- Stiff rear part of a toy suction dart. A soft cup, moulded round its front end, adds 18 mm; the whole dart must be at least 57 mm long.
- Barrel: a bore of 8.7 mm at its narrowest, with a fixed pin down the middle so that nothing else can be fired. The pin is 5.9 mm thick at the plunger's face and tapers by 0.5° a side to its tip, 39 mm ahead of that face.
- Plunger: a sleeve of 8.4 mm outside diameter round the pin. It pushes on the stem's rear end with 5 N and gives the dart 0.04 J. When the dart is pushed in, the plunger can go 1 mm past its latched place before it meets its stop.
- The child pushes the dart in by hand, often crookedly.
- A 90 N pull must not part cup and stem.

Because a pin fills the barrel, the stem has to be a tube, closed in front. Its outside is 8.4 mm at the rear, which leaves 0.3 mm in the bore there, and narrows to 7.7 mm in front. The inside starts at 6.2 mm and tapers by the same 0.5° as the pin, so the play stays at about 0.15 mm a side along the whole length. That taper is also the mould's draft.

The stem is 41 mm long, and with the cup 59 mm. A floor of 1.2 mm leaves 0.8 mm ahead of the pin's tip, so the plunger's push comes through the rear rim and not through the floor. That rim is flared inside to find the pin. A hard push by hand does land the floor on the pin, 0.2 mm before the plunger meets its stop. The pin's hollow tip bears on about 8 mm², so 50 N press the floor with 6 MPa, which ABS stands easily.

A spigot 12.5 mm long reaches into the cup, 4.5 mm thick at its tip and 4.8 mm at its root. Its side offers about 180 mm² to the soft material: 90 N / 180 = 0.5 MPa on the bond. It also stiffens the cup's neck, and so takes the bending when the dart is pushed in crookedly. If the spigot snaps, the cup can come off, and it is small enough to choke a child. 10 N sideways at the cup's front, 18 mm ahead of the spigot's root, give 180 Nmm / 10.6 mm³ = 17 MPa, and ABS yields at about 40 MPa. A spigot of 3.2 mm at its tip would get 180 Nmm / 4.1 mm³ = 44 MPa from the same push. A radius of 0.5 mm at the root spares it a sharp corner, and the cup's 7.6 mm neck keeps a soft wall of 1.4 mm.

ABS with a 1.1 mm wall is light and bonds to a suitable TPE.

The part in build123d (millimetres):

```python
"""Dart stem."""

import math
from build123d import *

RIB_DRAFT = 0.6
ROOT_R = 0.5  # at the spigot's foot
MUZZLE_TIP = -42
DART_TIP = -56
DART_LONG = 59
DART_BORE = 6.2
DART_FLOOR = 1.2
PLUNGER_D = 8.4
PLUNGER_NOSE = DART_TIP + DART_LONG


def slope(angle):
    return math.tan(math.radians(angle))


def post(at, d, tip, root, draft=RIB_DRAFT):
    """A round boss, or the pin that forms a hole, along z: d across at its tip and growing to its root."""
    plane = Plane((*at, tip), x_dir=(0.8, 0.6, 0), z_dir=(0, 0, 1 if root > tip else -1))
    length = abs(root - tip)
    return Solid.make_cone(d / 2, d / 2 + length * slope(draft), length, plane) if draft else Solid.make_cylinder(d / 2, length, plane)


def turned(points):
    """A body of revolution about z through (radius, z) points; a third number rounds that corner."""
    with BuildPart() as body:
        with BuildSketch(Plane.XZ) as section:
            with BuildLine():
                Polyline([p[:2] for p in points], close=True)
            make_face()
            for r, z, radius in (p for p in points if len(p) > 2 and p[2] > 0.15):
                fillet(min(section.vertices(), key=lambda v: math.hypot(v.X - r, v.Y - z)), radius)
        revolve(axis=Axis.Z)
    return body.part.solid().rotate(Axis.Z, 37)


BORE_TIP = -MUZZLE_TIP - 1
DART_STEM_LONG = BORE_TIP - 3 + PLUNGER_NOSE
DART_CUP_LONG = DART_LONG - DART_STEM_LONG


def dart_spigot():
    return post((0, 0), 4.5, DART_CUP_LONG - 5.5, -0.5)


r, bore, floor, taper = PLUNGER_D / 2, DART_BORE / 2, DART_STEM_LONG - DART_FLOOR, DART_STEM_LONG * slope(0.5)
with BuildPart() as stem:
    add(turned([(bore + 0.2, 0), (r, 0), (r - taper, DART_STEM_LONG), (0, DART_STEM_LONG), (0, floor), (bore - taper, floor), (bore, 0.6)]))
    add(Pos(0, 0, DART_STEM_LONG) * dart_spigot())
    front = stem.faces().filter_by_position(Axis.Z, DART_STEM_LONG - 0.1, DART_STEM_LONG + 0.1)[0]
    fillet(front.inner_wires().edges(), ROOT_R)  # a crooked push bends the spigot most at its root

result = stem.part
```
